- Carries a small stirrer motor under the deck of a laboratory apparatus. 720 a year.
- Datum: motor axis, at the underside of the 1 mm steel deck.
- Motor: 36 mm across, 25 long, face 22 mm below the deck. Boss 12 mm across and 2 high; two M3 threads at x ±13.
- On its shaft turns a hub 40 mm across, from 5 to 21 mm above the motor's face.
- The deck has two M3 studs that reach 7 mm below it, at x ±42, y −12.
- A plastic cup on the deck is held by two M3 screws from above, at x ±42, y 0. They need threads below the deck.
- The motor must stay in place when the cup is taken off.
- Motor and hub weigh 1.4 N; peak torque 0.04 N·m. Dry, indoors.

Two things meet here: a motor hung 22 mm down, and a cup that must come off without dropping it. A hat-shaped strip does both. It is laser-cut from 1.5 mm galvanised sheet and folded four times, 100 mm long and 44 wide, with no coating needed.

The flanges lie against the deck. Holes of 3.4 mm take the deck's studs, whose nuts hold the bracket for good. Beside them, 4.2 mm holes take clinch nuts for the cup's screws, so removing those leaves the motor hanging.

The motor lies against the floor from below, its boss centred in a 12.3 mm hole, and two screws hold it from inside the well. The well is 57 mm wide inside, 8.5 mm clear of the hub on each side, and its floor lies 3.5 mm under the hub.

Load decides nothing: 0.04 N·m over studs 84 mm apart is 0.5 N.

The model, in FreeCAD:

```python
"""Stirrer bracket. The origin is on the motor's axis at the motor's face, 22 mm below the deck's underside; z points up."""

import FreeCAD as App
import Part
from FreeCAD import Vector

SKIN = 1
PLATE = 1.5
BEND_R = 1.5
CLEAR = {3: 3.4, 4: 4.5, 5: 5.5, 6: 6.6}
CLINCH = {3: (4.2, 6.3, 1.5), 4: (5.4, 7.9, 2), 5: (6.4, 8.7, 2)}  # hole, body, height
DECK_Z = 130
CUP_SCREW_X, BRACKET_STUD_Y = 42, -12
MOTOR_Z = 107
MOTOR_BOSS = 12
MOTOR_SCREW_X = 13
BRACKET_L, BRACKET_WELL, BRACKET_W = 100, 60, 44
Y = Vector(0, 1, 0)

MOTOR_HOLES = [Vector(s * MOTOR_SCREW_X, 0, PLATE) for s in (-1, 1)]


def holes(places, d, depth=8):
    return [Part.makeCylinder(d / 2, depth + 0.5, place - Vector(0, 0, depth)) for place in places]


def fold(line, t, start, end):
    """Bent sheet along the y axis. The metal lies left of the line, which is given in x and z."""
    points = [Vector(x, start, z) for x, z in line]
    ways = [(b - a).normalize() for a, b in zip(points, points[1:])]
    pairs = list(zip([ways[0], *ways], [*ways, ways[-1]]))
    others = [point + (a + b).cross(Y) * (t / (1 + a.dot(b))) for point, (a, b) in zip(points, pairs)]
    radius = max(BEND_R, t)
    section = Part.Face(Part.makePolygon([*points, *others[::-1], points[0]]))
    sheet = section.extrude(Y * (end - start))

    insides, outsides = [], []
    for point, other, (a, b) in list(zip(points, others, pairs))[1:-1]:
        outside, inside = (point, other) if b.cross(a).y > 0 else (other, point)
        insides.append(inside)
        outsides.append(outside)
    for corners, r in ((insides, radius), (outsides, radius + t)):
        middles = [corner + Y * ((end - start) / 2) for corner in corners]
        edges = [e for e in sheet.Edges if any(e.CenterOfMass.distanceToPoint(m) < 0.001 for m in middles)]
        sheet = sheet.makeFillet(r, edges)
    return sheet


high, well = DECK_Z - SKIN - PLATE - MOTOR_Z, BRACKET_WELL / 2
bracket = fold([(-BRACKET_L / 2, high), (-well, high), (-well, 0), (well, 0), (well, high), (BRACKET_L / 2, high)], PLATE, -BRACKET_W / 2, BRACKET_W / 2)
cuts = holes([Vector(0, 0, PLATE)], MOTOR_BOSS + 0.3)
cuts += holes(MOTOR_HOLES, CLEAR[3])
for y, d in ((0, CLINCH[3][0]), (BRACKET_STUD_Y, CLEAR[3])):
    cuts += holes([Vector(s * CUP_SCREW_X, y, high + PLATE) for s in (-1, 1)], d)

result = bracket.cut(cuts)
Part.show(result)
```
